- Closes the back of a toy robot's leg, keeps the ankle servo's upper end down, and carries the rear of the foot. Datum: hip axis for x and y, desk for z, back toward +y.
- Front half of the leg: seam at y 0, 17.6 wide, z 4.8 to 47.1. Two tabs at x ±6.65, z 13.6 reach 2.4 mm past the seam.
- Hip: a fixed 10 mm spigot, z 47.5 to 41.9, and a driving bar 5 wide and 2 thick just below it.
- Servo: case ends at y 11. Its upper lug has a 2.1 mm hole at z 36.7 and its back at y −4.9; the front half has a screw boss in front of that lug.
- Ankle servo's lead: three 0.8 mm cores in a row, y −2.6 to −0.2, rise past the spigot 6.6 mm from the hip axis, on the side toward the other leg.
- Foot's rear bracket: bush of 5.4 mm bore at x 0, z 17.5, from y 15.6 to 25. It turns 95° in all.
- Load: up to 3 N on the bush; knocks from falls.
- Left and right legs alike: 100,000 a year.

A single screw can close the leg and hold the servo's upper end if it passes through the lug. So a sleeve runs from the cover's back wall to the lug at y −4.9 and presses it onto the boss in the front half. A 25 mm screw from the seat at y 12.6 then bites 5 mm into that boss. The sleeve's bore tapers from 2.5 to 2.2 mm, which gives the mould its draft and guides the screw.

The lower end needs no screw, because the front half's tabs locate it and the foot's bracket lies close behind it.

For the foot I mould on a pin, 5 mm across and 10 mm long, with 0.4 mm of play in the bush. It is hollow, to avoid a thick lump at the wall. Even 3 N at its tip gives only 30 / 11.8 = 2.5 MPa at the root. A collar 0.5 mm high keeps the bracket off the leg.

At the top, two lands bear on the spigot and two rails take the driving bar. ABS, 1.6 mm walls, symmetrical for both legs.

The model, in build123d:

```python
"""Leg cover."""

from build123d import *

RIB = 1.2
FINE_DRAFT = 0.5
BOSS_D = 4.6
CLEAR_D = 2.2
ANKLE_Z = 17.5
SERVO_L = 22.2
SERVO_W = 11.8
LUG_FRONT = 8.6
LUG_T = 2.5
LUG_PITCH = 28.0
SERVO_MID = (SERVO_L - SERVO_W) / 2
LUG_HOLES = (SERVO_MID - LUG_PITCH / 2, SERVO_MID + LUG_PITCH / 2)
HORN_HUB = 7.0
ANKLE_TOWER_Y = -16.0
SPIGOT_D = 10.0
SPIGOT_PLAY = 0.2
DRIVE_W = 5.0
DRIVE_T = 2.0
DRIVE_TOP = 41.7
DRIVE_PLAY = 0.25
DRIVE_FLOAT = 0.4
LEAD_X, LEAD_Y, LEAD_SLOT_W, LEAD_SLOT_L = 6.6, -1.4, 1.0, 2.8
BASE_Z = 47.5
LEG_W, LEG_TOP, LEG_BOTTOM, LEG_R, LEG_WALL, LEG_EDGE = 17.6, 47.1, 4.8, 4.3, 1.6, 1.2
LEG_Y1 = 14.8
LOWER_LUG, UPPER_LUG = ((0, ANKLE_Z + h) for h in LUG_HOLES)
LUG_Y, LEG_HEAD_Y = ANKLE_TOWER_Y + LUG_FRONT, 12.6
LAND_Z, LAND_T = DRIVE_TOP + DRIVE_FLOAT, 1.5  # the lower land of the hip's bearing
PIVOT_D = 5.0
HEEL_Y = LEG_Y1 + 0.8
HEEL_T = 9.4
CUT = Mode.SUBTRACT
WAYS = {"+X": (1, 0, 0), "-X": (-1, 0, 0), "+Y": (0, 1, 0), "-Y": (0, -1, 0), "+Z": (0, 0, 1), "-Z": (0, 0, -1)}


def on(way, level, sketch):
    """The sketch at that level, facing that way. Across X it reads (y, z), across Y (x, z), across Z (x, y)."""
    plane = {"X": Plane.YZ.offset(level), "Y": Plane.XZ.offset(-level), "Z": Plane.XY.offset(level)}[way[1]]
    faces = [plane * face for face in sketch.faces()]
    return [face if face.normal_at().dot(Vector(WAYS[way])) > 0 else -face for face in faces]


def extrude_drafted(faces, depth, angle, mode=Mode.ADD):
    """Extrudes the faces the way they look; the sides lean in by the angle."""
    solids = []
    for face in faces:
        way = face.normal_at()
        solid = Solid.extrude(face, way * depth)
        sides = [side for side in solid.faces() if abs(side.normal_at().dot(way)) < 0.01]
        solids.append(solid.draft(sides, Plane(face.center(), z_dir=way), angle))
    add(solids, mode=mode)


def discs(d, *spots):
    with BuildSketch() as sketch:
        with Locations(*spots or [(0, 0)]):
            Circle(d / 2)
    return sketch.sketch


def rects(w, h, *spots, r=0, turn=0):
    with BuildSketch() as sketch:
        with Locations(*spots or [(0, 0)]):
            RectangleRounded(w, h, r, rotation=turn) if r else Rectangle(w, h, rotation=turn)
    return sketch.sketch


def span(u0, u1, v0, v1, r=0):
    return rects(abs(u1 - u0), abs(v1 - v0), ((u0 + u1) / 2, (v0 + v1) / 2), r=r)


def polygon(*corners):
    with BuildSketch() as sketch:
        with BuildLine():
            Polyline(*corners, close=True)
        make_face()
    return sketch.sketch


def both(u, v):
    return (u, v), (-u, v)


def leg_outline(inset=0):
    with BuildSketch() as sketch:
        add(span(-LEG_W / 2 + inset, LEG_W / 2 - inset, LEG_BOTTOM + inset, LEG_TOP - inset))
        fillet(sketch.vertices().group_by(Axis.Y)[0], LEG_R - inset)
        fillet(sketch.vertices().group_by(Axis.Y)[-1], max(1.8 - inset, 0.5))
    return sketch.sketch


def lead_slots():
    """Slots beside the hip's bore for the ankle's lead, which takes the inner one. They open at the seam."""
    outer, inner, end = LEAD_X + LEAD_SLOT_W / 2, LEAD_X - LEAD_SLOT_W / 2, LEAD_Y - LEAD_SLOT_L / 2
    slot = [(inner, end), (outer - 0.05, end), (outer, 0), (outer - 0.05, 0.6), (inner, 0.6), (inner - 0.05, 0)]
    return polygon(*slot) + polygon(*[(-x, y) for x, y in reversed(slot)])


def leg_half(end):
    """A shell from the seam, which passes through the hip axis, to y = end. Its top closes round the hip's journal and horn."""
    side, way, depth = (1, "+Y", end) if end > 0 else (-1, "-Y", -end)
    reach, rail_y = depth - LEG_WALL, HORN_HUB / 2 - 0.3
    with BuildPart() as half:
        extrude_drafted(on(way, 0, leg_outline()), depth, FINE_DRAFT)
        fillet(half.faces().sort_by(Axis.Y)[-1 if side > 0 else 0].edges(), LEG_EDGE)
        # a shelf under the top wall is the bearing's second land
        hollow = leg_outline(LEG_WALL) - span(-LEG_W, LEG_W, LAND_Z, LAND_Z + LAND_T)
        extrude_drafted(on(way, 0, hollow), reach, FINE_DRAFT, mode=CUT)
        # two rails under it take the horn's bar between them
        rails = rects(RIB - 0.2, DRIVE_T + 1, *both((DRIVE_W + DRIVE_PLAY + RIB - 0.2) / 2 + 0.04, DRIVE_TOP - DRIVE_T / 2 + 0.5))
        extrude_drafted(on(way, side * rail_y, rails), reach + 0.2 - rail_y, -FINE_DRAFT)
        # the bore, and the slots of the ankle's lead
        extrude_drafted(on("-Z", BASE_Z, discs(SPIGOT_D + SPIGOT_PLAY)), BASE_Z - DRIVE_TOP, FINE_DRAFT, mode=CUT)
        extrude(on("-Z", BASE_Z, lead_slots()), BASE_Z - LAND_Z + 0.1, mode=CUT)
    return half.part


inside, axis, lug_back = LEG_Y1 - LEG_WALL, (0, ANKLE_Z), LUG_Y + LUG_T
with BuildPart() as cover:
    add(leg_half(LEG_Y1))
    # the screw's seat, and a sleeve that guides it to the servo's upper lug and bears there; nothing touches the case.
    # The cover's lower end lies between the leg's tabs and the ankle bracket.
    extrude(on("-Y", inside, discs(6.4, UPPER_LUG)), 1.8)
    extrude_drafted(on("-Y", inside, discs(BOSS_D + 0.2, UPPER_LUG)), inside - lug_back, FINE_DRAFT)
    extrude(on("+Y", LEG_HEAD_Y, discs(4.3, UPPER_LUG)), 3, mode=CUT)
    extrude_drafted(on("-Y", LEG_HEAD_Y, discs(CLEAR_D + 0.3, UPPER_LUG)), LEG_HEAD_Y - lug_back, FINE_DRAFT, mode=CUT)
    # the ankle's rear pivot
    extrude(on("+Y", LEG_Y1, discs(PIVOT_D + 3, axis)), 0.5)
    extrude_drafted(on("+Y", LEG_Y1, discs(PIVOT_D, axis)), HEEL_Y + HEEL_T - 0.2 - LEG_Y1, FINE_DRAFT)
    chamfer(cover.faces().sort_by(Axis.Y)[-1].edges(), 0.4)
    extrude_drafted(on("+Y", inside, discs(2.2, axis)), HEEL_T + 0.5, FINE_DRAFT, mode=CUT)

result = cover.part
```
